A plug-in surge cartridge needs a body that goes by hand into either of two pockets, each 45.2 mm high in an 18 mm module, with front edges 31 mm forward of the floor; guide ribs 1.1 mm wide and high stand 6.9 mm to the left of the middle in one pocket and to the right in the other. Measured up from mid-height and forward from the cartridge's back, it holds a potted stack 34 mm square and 5.5 mm thick at (1, 22.1), two blades with 5 x 1 mm necks through the back at ±13.5, centred 1 mm to the right of the middle, a 1 mm partition over the stack with its right face 0.5 mm to the right of the middle, a lever pivoting 25° about (6, 3.6) with a flag 41 mm out, a spring anchored at (-17.4, 36), and a 12.4 x 5.3 mm lens lying across the front at 16.3 up. Arc gas must escape backwards, the pull is up to 50 N, and the material must be V-0.

Everything inside lies in layers, so the case is a tray open at one side, moulded in V-0 polyamide and filled from that side. It is 44.8 mm high and 17.8 mm wide.

The pockets' ribs lie on opposite sides. I put grooves on both sides of the case, so one mould serves both. They flare from 1.5 to 2.5 mm at the back to find the ribs. Between them, five flutes at top and bottom give fingers a grip, forward of the housing's front edge.

Inside, ribs locate the stack with 0.3 mm of play a side, but the two posts stand closer to it: the spring's leaves 0.1 mm below the stack, the lever's 0.2 mm behind it. A dam keeps the resin out of the flag's room. A notch in it lets the lever swing, and its red face shows when the flag has gone. Two tapered posts along the draw carry lever and spring.

Slots in the back wall take the blades' necks, and a 5 mm wide vent lets gas out. Slides form only the grips, the grooves and the window, which has a 0.5 mm ledge for the lens.

The model, in CadQuery:

```python
"""Case. X is up from mid-height, Y forward from 18 mm behind the case's back, Z to the right from the middle, towards the open side."""

from math import cos, radians, sin, sqrt
import cadquery as cq

POLE = 18
DEPTH = 65
HALF = POLE / 2
RIB = 1.2
DRAFT = 0.5
PLAY = 0.2
POCKET_X = 22.6
POCKET_Y = 18
CORNER_R = 1
LEAD_IN = 4
BLADE_X = 13.5
BLADE_Z = 1
BLADE_T = 1
NECK_W = 5
CASE_X, CASE_Z, BOW = POCKET_X - PLAY, HALF - 0.1, 2
GROOVE_Z, GROOVE_W, GROOVE_DEEP, GROOVE_END = 6.9, 1.5, 1.2, 59.5
FLUTES, FLUTE_PITCH, FLUTE_R, FLUTE_DEEP = 5, 2, 0.8, 0.6
WINDOW_X, WINDOW_W, WINDOW_H, WINDOW_TILT = 16.3, 12.6, 5.5, 7.5
LENS_T = 1.1
LENS_PROUD = 0.35
LEDGE = 0.5
SKIN, END_WALL, NOSE_WALL, CASE_DRAFT, DAM_Y = 1.2, 2.4, 1.6, 0.8, (58, 58.8)
GROOVE_MOUTH = 2.5
LID_SEAT = 0.4
GAS_VENT_X = (-6, -1)
ROOM_Z = CASE_Z - SKIN
WINDOW = cq.Plane(
    origin=(WINDOW_X, DEPTH - BOW * (WINDOW_X / CASE_X) ** 2 - 0.1, 0),
    xDir=(0, 0, 1),
    normal=(sin(radians(WINDOW_TILT)), cos(radians(WINDOW_TILT)), 0),
)
DISC = 34
DISC_X = 1
DISC_Y = 40.1
DECK_T = 1
STAYS = [(18.5, 34), (-18.5, 49.5)]
DECK_Z = BLADE_Z - BLADE_T / 2
PIVOT = (6, 21.6)
POST_D = 2.4
LEVER_Z = (DECK_Z, DECK_Z + 1.3)
SWING = 25
ARM_ANGLES = (5, 12)
HOOKS_X = (-17.4, 17.5)
SPRING_Y = 54
ANCHOR = (HOOKS_X[0], SPRING_Y)


def level(z):
    return cq.Workplane("XY", origin=(0, 0, z))


def down(z):
    """A workplane at z that extrudes downwards; y is kept, x is reversed."""
    return cq.Workplane("back", origin=(0, 0, z))


def from_pivot(radius, angle):
    return PIVOT[0] + radius * sin(radians(angle)), PIVOT[1] + radius * cos(radians(angle))


def case_outline(rear=0, end=0, nose=0):
    """The cartridge's side with its bowed front, set in by so much at each edge."""
    x, y, front = CASE_X - end, POCKET_Y + rear, DEPTH - nose
    bow_r = (CASE_X**2 + BOW**2) / (2 * BOW)
    corner = front - bow_r + sqrt(bow_r**2 - x**2)
    return (
        cq.Sketch()
        .segment((-x, corner), (-x, y))
        .segment((x, y))
        .segment((x, corner))
        .arc((0, front), (-x, corner))
        .assemble()
        .vertices()
        .fillet(CORNER_R)
        .reset()
    )


def lid_outline():
    return case_outline(SKIN - LID_SEAT, END_WALL - LID_SEAT, NOSE_WALL - LID_SEAT)


def case_block():
    return (
        down(CASE_Z)
        .placeSketch(case_outline())
        .extrude(2 * CASE_Z, taper=CASE_DRAFT)
        .faces("<Z")
        .edges()
        .fillet(0.4)
    )


def case_room():
    """The inside of the case: resin well and flag room, parted by a dam"""
    room = (
        down(ROOM_Z)
        .placeSketch(case_outline(SKIN, END_WALL, NOSE_WALL))
        .extrude(2 * ROOM_Z, taper=CASE_DRAFT)
    )
    dam = (
        down(ROOM_Z)
        .moveTo(0, sum(DAM_Y) / 2)
        .rect(2 * CASE_X, DAM_Y[1] - DAM_Y[0])
        .extrude(2 * ROOM_Z, taper=-DRAFT)
    )
    posts = (
        level(-ROOM_Z)
        .pushPoints([PIVOT, ANCHOR])
        .circle(POST_D / 2 + 0.1)
        .extrude(2 * ROOM_Z - PLAY, taper=DRAFT)
    )
    # ribs locate the disc and carry the partition
    rib_y = (POCKET_Y + DAM_Y[1]) / 2
    rib_outline = (
        cq.Sketch()
        .push([(PIVOT[0], rib_y), (-BLADE_X, rib_y)])
        .rect(RIB, DAM_Y[1] - POCKET_Y)
        .reset()
        .push([(0, y) for _, y in STAYS])
        .rect(2 * CASE_X, RIB)
        .reset()
        .push([(DISC_X, DISC_Y)])
        .rect(DISC + 3 * PLAY, DISC + 3 * PLAY, mode="s")
        .reset()
    )
    ribs = (
        level(-ROOM_Z)
        .placeSketch(rib_outline)
        .extrude(ROOM_Z + DECK_Z - DECK_T, taper=DRAFT)
    )
    return room.cut(dam).cut(posts).cut(ribs)


case = case_block().cut(case_room())

# step for the lid, slots for the blades, and a gas vent to the rear
case = case.cut(down(CASE_Z).placeSketch(lid_outline()).extrude(SKIN))
case = case.cut(
    down(CASE_Z)
    .pushPoints([(BLADE_X, POCKET_Y), (-BLADE_X, POCKET_Y)])
    .rect(NECK_W + 2 * PLAY, 3 * SKIN)
    .extrude(CASE_Z - DECK_Z, taper=DRAFT)
)
case = case.cut(
    level(CASE_Z)
    .moveTo(sum(GAS_VENT_X) / 2, POCKET_Y + SKIN)
    .rect(GAS_VENT_X[1] - GAS_VENT_X[0], 2 * SKIN)
    .extrude(-2 * SKIN)
)

# the lever swings in a notch of the dam, which is also the red signal face
right, left = ARM_ANGLES[1] + 0.1, ARM_ANGLES[0] - SWING
near, far = DAM_Y[0] - 1 - PIVOT[1], DAM_Y[1] + 1 - PIVOT[1]
notch = [
    from_pivot(reach / cos(radians(angle)), angle)
    for reach, angle in ((near, left), (near, right), (far, right), (far, left))
]
case = case.cut(
    level(LEVER_Z[0] - PLAY).polyline(notch).close().extrude(CASE_Z, taper=-DRAFT)
)

# ribbed grips between two grooves, top and bottom
grooves = (
    cq.Workplane("YZ", origin=(CASE_X - GROOVE_DEEP, 0, GROOVE_Z))
    .polyline([
        (POCKET_Y, -GROOVE_MOUTH / 2),
        (POCKET_Y + LEAD_IN, -GROOVE_W / 2),
        (GROOVE_END, -GROOVE_W / 2),
        (GROOVE_END, GROOVE_W / 2),
        (POCKET_Y + LEAD_IN, GROOVE_W / 2),
        (POCKET_Y, GROOVE_MOUTH / 2),
    ])
    .close()
    .extrude(GROOVE_DEEP)
    .mirror("XY", union=True)
    .mirror("YZ", union=True)
)
flutes = (
    cq.Workplane("XY")
    .center(0, GROOVE_END - FLUTES * FLUTE_PITCH / 2)
    .rarray(2 * (CASE_X + FLUTE_R - FLUTE_DEEP), FLUTE_PITCH, 2, FLUTES)
    .circle(FLUTE_R)
    .extrude(GROOVE_Z, both=True)
)
case = case.cut(grooves).cut(flutes)

# window with a ledge for the lens
window = cq.Workplane(WINDOW).workplane(offset=LENS_PROUD - LENS_T)
lens_seat = window.slot2D(WINDOW_W, WINDOW_H).val()
opening = window.slot2D(WINDOW_W - 2 * LEDGE, WINDOW_H - 2 * LEDGE).val()
case = case.cut(cq.Solid.extrudeLinear(lens_seat, [], cq.Vector(0, NOSE_WALL, 0)))
case = case.cut(cq.Solid.extrudeLinear(opening, [], cq.Vector(0, -LENS_T, 0)))

result = case
```
